This bracket carries the tilting lever of a probe arm on the front of a vertical slide. The datum is its rear face, midway between the two fixing screws.

- Slide: M3 threads 10.3 mm to each side of the datum. A screw head 4.5 mm across, centred 11.4 mm above, must stay reachable.
- Lever: 9.5 mm wide and 8 mm high. It turns on a 2.5 × 14 mm dowel, 19.8 mm ahead and 2.8 mm below the datum, from 10° nose down to 3.5° up. Its tail reaches 11.8 mm behind the dowel.
- Spring: 4.8 mm across, 8 mm behind the dowel. Its upper end is 6.7 mm above the datum and pushes up with up to 31 N.
- M3 thumbscrew: 29 mm ahead, coming down onto the lever and pushing back with up to 27 N.
- A plunger in the lever presses one side with 25 N.
- Yearly need: 300.

Lever, spring and thumbscrew all push against this one piece, so it is a closed roof with two cheeks, open below. It is milled from 6061 and anodised.

The slot is 9.6 mm wide, 0.1 mm more than the lever, and the cheeks are 2.4 mm thick. The plunger acts up to 6.4 mm below the roof. If 20 mm of cheek carries it, the stress is 25 × 6.4 / (20 × 2.4²/6) = 8 MPa.

The roof is 4.5 mm thick, one and a half diameters of M3 thread. A 6 mm seat, 3.3 mm deep, holds the spring and leaves 1.2 mm above it. The dowel is pressed into 2.48 mm holes.

The flange is 30 mm wide, with sunk screw heads beside the arm. The top stays 7.9 mm above the datum, clear of the neighbouring screw head. Ahead of the dowel, a 30° cut removes the cheeks' lower edge.

The model, in build123d:

```python
"""Mount."""

from math import radians, tan
from build123d import *

CLEAR = {2: 2.4, 2.5: 2.9, 3: 3.4, 3.5: 3.7, 5: 5.5}
SINK = {2: (4.1, 2.2), 2.5: (4.8, 2.7), 3: (5.8, 3.2), 3.5: (6.2, 3.7)}  # counterbores: diameter, depth
DOWEL_SEAT = 2.48
FLANGE_W = 30
FLANGE_T = 6.5
MOUNT_H = 15.8
ARM_W, ARM_L, ARM_R, ROOF_T, CHIN_ANGLE = 14.4, 39.3, 3.2, 4.5, 30
MOUNT_SCREW_Y = 10.3
PIVOT_X, PIVOT_Z = -19.8, -2.8
FORK_W = 9.6
FORK_END = -4
FORK_R = 3.2
SEAT_D = 6
SEAT_X = 8
ROOF_SEAT = 3.3
THUMB_X = -29
THUMB_THREAD = 3
TOP_ON_Z = (Align.CENTER, Align.CENTER, Align.MAX)
SIDES = (-1, 1)
ROOF_Z = MOUNT_H / 2 - ROOF_T


def facing(way, *points):
    """Hole mouths on a face that looks this way."""
    return [Plane(point, z_dir=way).location for point in points]


FLANGE_HOLES = facing((-1, 0, 0), *[(-FLANGE_T, side * MOUNT_SCREW_Y, 0) for side in SIDES])
CHEEK_HOLE = facing((0, 1, 0), (PIVOT_X, ARM_W / 2, PIVOT_Z))
THUMB_HOLE = [Pos(THUMB_X, 0, MOUNT_H / 2)]
ROOF_HOLE = facing((0, 0, -1), (PIVOT_X + SEAT_X, 0, ROOF_Z))
MOUNT_CHIN = [(-ARM_L, ROOF_Z), (-ARM_L, -MOUNT_H / 2), ((MOUNT_H - ROOF_T) / tan(radians(CHIN_ANGLE)) - ARM_L, -MOUNT_H / 2)]


def drill(holes, d, depth):
    with Locations(holes):
        Cylinder(d / 2, depth, align=TOP_ON_Z, mode=Mode.SUBTRACT)


def counterbore(holes, d, depth):
    with Locations(holes):
        CounterBoreHole(CLEAR[d] / 2, SINK[d][0] / 2, SINK[d][1], depth)


with BuildPart() as mount:
    with BuildSketch() as plan:
        Rectangle(FLANGE_T, FLANGE_W, align=(Align.MAX, Align.CENTER))
        Rectangle(ARM_L, ARM_W, align=(Align.MAX, Align.CENTER))
        fillet(plan.vertices().group_by(Axis.X)[1].sort_by(Axis.Y)[1:3], ARM_R)
    extrude(amount=MOUNT_H / 2, both=True)
    with BuildSketch(Plane.XZ):
        Polygon(*MOUNT_CHIN, align=None)
    extrude(amount=ARM_W, both=True, mode=Mode.SUBTRACT)
    with BuildSketch(Pos(FORK_END, 0, ROOF_Z)):
        RectangleRounded(ARM_L, FORK_W, FORK_R, align=(Align.MAX, Align.CENTER))
    extrude(amount=-MOUNT_H, mode=Mode.SUBTRACT)
    counterbore(FLANGE_HOLES, 3, FLANGE_T)
    drill(CHEEK_HOLE, DOWEL_SEAT, ARM_W)
    drill(THUMB_HOLE, THUMB_THREAD, ROOF_T)
    drill(ROOF_HOLE, SEAT_D, ROOF_SEAT)

result = mount.part
```
